A laser scanner at the corner of a mobile robot needs a shield against door frames and a 100 N push at the shield's top, with at least 230° of its sweep left open. With heights from the underside of its 3 mm sheet bracket, the scanner is 50 mm square, stands from 3 to 73 mm and looks out above 43 mm; the bracket turns up along one side with a 3 mm inner bend, and two M4 screws, 36 mm apart at 12 mm height, pass through it and the shield into the scanner. A 5 mm lead leaves the scanner's back at 30 mm height, 15 mm off centre toward the screwed side, and is already in place when the shield goes on from above; 100 a year, indoors.

Square tube of 55 x 55 x 2 mm slides over the scanner with 1 mm to spare, so I saw it from 6063-T6 stock. It runs from 6 mm, where the bracket's bend ends, to 81 mm, 8 mm above the scanner.

A window from 34 to 65 mm opens three sides. Only the back wall remains, with 5 mm stubs of the sides, and it hides about 107°, so 253° stays open.

That back wall is the weak place. A push of 100 N at the top edge acts 47 mm above the window's lower edge. The wall alone would have 55 x 2² / 6 = 37 mm³ and see about 128 MPa, but the stubs' tips lie further from the bending axis, and with stubs of 1 mm the section modulus for them would be only 23.5 mm³. That would be about 200 MPa, over the 170 MPa at which 6063-T6 may yield, and the wall would start to yield at 85 N. So the stubs are 5 mm deep: that gives 52 mm³ and about 90 MPa.

An 8 mm slot, open at the bottom, lets the tube slide down past the lead. Two 4.5 mm holes take the side screws. The window is milled last, while the tube is otherwise still stiff.

CAD program (CadQuery, mm):

```python
"""Guard. Square tube; its window leaves the scanner 253 degrees of view. The slot lets it slide down over the lead."""

import cadquery as cq

GUARD_W, GUARD_WALL, GUARD_Z, GUARD_WINDOW, GUARD_POST = 55, 2, (6, 81), (34, 65), 7  # heights over the underside of the bracket
GUARD_SCREWS, GUARD_SCREW_Z, GUARD_LEAD, GUARD_LEAD_D = (-18, 18), 12, (15, 30), 8
CLEAR = {3: 3.4, 4: 4.5, 5: 5.5, 6: 6.6, 8: 9}

part = (
    cq.Workplane("XY", origin=(0, 0, GUARD_Z[0]))
    .rect(GUARD_W, GUARD_W)
    .rect(GUARD_W - 2 * GUARD_WALL, GUARD_W - 2 * GUARD_WALL)
    .extrude(GUARD_Z[1] - GUARD_Z[0])
)

window = (
    cq.Workplane("XY", origin=(0, -GUARD_POST, GUARD_WINDOW[0]))
    .rect(2 * GUARD_W, GUARD_W)
    .extrude(GUARD_WINDOW[1] - GUARD_WINDOW[0])
)

screws = (
    cq.Workplane("YZ", origin=(GUARD_W / 2, 0, GUARD_SCREW_Z))
    .pushPoints([(y, 0) for y in GUARD_SCREWS])
    .circle(CLEAR[4] / 2)
    .extrude(-GUARD_WALL)
)

lead = (
    cq.Workplane("XZ", origin=(GUARD_LEAD[0], GUARD_W / 2, 0))
    .slot2D(2 * GUARD_LEAD[1] + GUARD_LEAD_D, GUARD_LEAD_D, 90)
    .extrude(GUARD_WALL)
)

result = part.cut(window).cut(screws).cut(lead)
```
